The robot's left arm only gestures, and children pull it. This is its upper half, from shoulder to elbow, seen from all sides.

Datum: the free end of the shoulder shaft, on its axis. The shaft is level and points outward.

- Shaft: steel, 10 mm, with an M4 cross thread 12 mm inboard of the datum, running fore and aft. The screw must go in from behind.
- The body's flank is 39 mm inboard at shaft height and 27 mm inboard at elbow height. The arm swings 30° forward and 15° back past it.
- Elbow: centred 117 mm below, 48 forward and 10.5 outboard of the datum. The joint's face is tilted so that the forearm points 28° forward of straight down. The forearm has an oval spigot, 34 × 50 mm and 8.8 long, to be bonded in; it reaches 8 mm into this part and leaves a 0.8 mm gap between the faces.
- Torque: up to 3 N m about the shaft, where a clutch slips. At 35° forward or back a stop on the shaft ends the swing, and against it the clutch no longer limits a pull.
- 150 a year; no budget for moulds.

With no mould to pay for, the arm is printed in PA12 powder, then filled and painted. Printing also allows a closed, hollow shape with its bosses inside.

The wall is 2.4 mm. The shaft sits in a hub of aluminium 6061-T6, 22 mm square and 28 mm long, with a 10.2 mm bore right through and a 4.5 mm cross hole 12 mm from its outer end. The hub is bonded into a pocket in the arm's inner face, with 0.15 mm all round for adhesive, and lies 1 to 5 mm below that face. A boss 32 mm square stays solid round the pocket, which ends blind, level with the shaft's end, so the outside is unbroken. The arm's inner face clears the flank by 7 mm at the shoulder.

A cross screw carries the torque. Its head sits on the hub, in an 8 mm well from behind, inside a 13 mm boss, and there it also keeps the hub from being drawn out. Beyond the thread its tip enters the hub again, so it bears on both sides of the shaft: 3 N m over about 15 mm is 200 N, on at least 4 × 4 mm, or 12.5 MPa, which nylon alone would bear.

Against a stop, nylon alone would be too weak, and that is why there is a hub. A child's pull of 100 N at the hand, 245 mm from the shaft, is 24.5 N m, which puts 102 MPa under the screw; PA12 yields at about 45, the hub at about 275. The hub's sides press on the nylon hardest at their edges, with 3 × 24,500 / (22² × 28), or 5.4 MPa. The screw carries 2450 N in shear at each side of the shaft, or 280 MPa, so it is of class 8.8, which bears about 480.

At the elbow, an oval socket 8 mm deep, open to the hollow above, takes the spigot with 0.15 mm all round for adhesive. The oval shape also sets the forearm's direction.

The model, in FreeCAD, is of the printed part; the hub is a piece of its own:

```python
"""Left upper arm, in the robot's coordinates: x points outward, y back and z up, and the free end of the shoulder shaft is at (200, 0, 1170)."""

import math
import FreeCAD as App
import Part
from FreeCAD import Vector

UP = Vector(0, 0, 1)
BACK = Vector(0, 1, 0)
BOND = 0.15


def blend(rows, at):
    """The row at this value of the first column, on curves that pass through the given rows and never overshoot them."""
    rates = [[(v - u) / (b[0] - a[0]) for u, v in zip(a, b)] for a, b in zip(rows, rows[1:])]
    slopes = [rates[0], *([2 * p * q / (p + q) if p * q > 0 else 0 for p, q in zip(a, b)] for a, b in zip(rates, rates[1:])), rates[-1]]
    k = max(0, min(len(rows) - 2, sum(row[0] <= at for row in rows) - 1))
    h = rows[k + 1][0] - rows[k][0]
    t = min(max((at - rows[k][0]) / h, 0), 1)
    past = at - rows[k][0] - t * h
    return [(1 + 2 * t) * (1 - t) ** 2 * a + t * (1 - t) ** 2 * h * p + t * t * (3 - 2 * t) * b + t * t * (t - 1) * h * q + past * (q if t else p)
            for a, b, p, q in zip(rows[k], rows[k + 1], slopes[k], slopes[k + 1])][1:]


def oval(a, b, n, turn):
    """A point of the oval with half widths a and b; n is 2 for an ellipse and 3 for a full one."""
    c, s = math.cos(math.radians(turn)), math.sin(math.radians(turn))
    r = (abs(c) ** n + abs(s) ** n) ** (-1 / n)
    return a * r * c, b * r * s


SHOULDER_Z = 1170
ARM_SCREW_X = 188
SHAFT_END = 200
ARM = [(954, 211, -115, 7, 10), (959, 211, -112, 15, 21), (968, 211, -107, 20, 30), (985, 211, -96, 24, 38), (1020, 211, -70, 25, 41), (1070, 210, -38, 24, 40),
       (1120, 203, -14, 24, 42), (1170, 192, -1, 24, 43), (1192, 188, 0, 21, 38), (1206, 185, 0, 15, 27), (1213, 184, 0, 7, 12)]
ARM_WALL = 2.4
ARM_FULLNESS = 2.4
ELBOW_Z = 1053
ELBOW_BEND = 28
SPIGOT = (17, 25, 9)
HUB, HUB_BOSS = 22, 32  # widths of the square aluminium hub that is bonded in round the shaft, and of the boss round it


def bore(place, d, depth):
    """A round hole or boss, from the place forward."""
    return Part.makeCylinder(d / 2, depth, place, -BACK)


def square(place, width, depth):
    """A square hole, from the place along its z axis."""
    return Part.makeBox(width, width, depth, Vector(-width / 2, -width / 2, 0)).transformed(place.toMatrix())


def oval_wire(a, b, n, place):
    points = [place.multVec(Vector(*oval(a, b, n, 10 * k), 0)) for k in range(36)]
    curve = Part.BSplineCurve()
    curve.interpolate(Points=points, PeriodicFlag=True, Parameters=[float(k) for k in range(37)])
    return Part.Wire([curve.toShape()])


def arm_body(side, depth=0.0):
    """The whole arm as a solid, this far under its skin; the sections close up toward its round ends."""
    low, high, sections = ARM[0][0], ARM[-1][0], []
    for k in range(25):
        z = low + (high - low) * (1 - math.cos(math.pi * k / 24)) / 2
        x, y, a, b = blend(ARM, z)
        centre = Vector(side * x, y, z + depth * math.cos(math.pi * k / 24))
        sections.append(oval_wire(a - depth, b - 1.15 * depth, ARM_FULLNESS, App.Placement(centre, App.Rotation())))
    return Part.makeLoft(sections, True, False, False, 8)


def elbow(side, height=0.0):
    """The elbow's frame, moved this far up the arm along its own z axis."""
    x, y = blend(ARM, ELBOW_Z)[:2]
    frame = App.Placement(Vector(side * x, y, ELBOW_Z), App.Rotation(Vector(1, 0, 0), -ELBOW_BEND))
    return frame * App.Placement(UP * height, App.Rotation())


def spigot(side, inset, z0, z1):
    place = elbow(side, z0)
    face = Part.Face(oval_wire(SPIGOT[0] - inset, SPIGOT[1] - inset, 2, place))
    return face.extrude(place.Rotation.multVec(UP * (z1 - z0)))


side = 1  # the robot's left is +x

mouth = App.Placement(Vector(side * (SHAFT_END - 45), 0, SHOULDER_Z), App.Rotation(UP, Vector(side, 0, 0)))
seat = Vector(side * ARM_SCREW_X, 11, SHOULDER_Z)

room = arm_body(side, ARM_WALL).common(square(elbow(side, SPIGOT[2] - 1), 400, 400))
room = room.cut(square(mouth, HUB_BOSS, 80))
room = room.cut(bore(seat + BACK * 50, 13, 57))

arm = arm_body(side).common(square(elbow(side), 400, 400))
arm = arm.cut(room)
arm = arm.cut(spigot(side, -BOND, -1, SPIGOT[2]))
arm = arm.cut(square(mouth, HUB + 2 * BOND, 45))
arm = arm.cut(bore(seat + BACK * 50, 8, 50))  # it opens into the pocket, so that the screw's head sits on the hub

result = arm
Part.show(result)
```
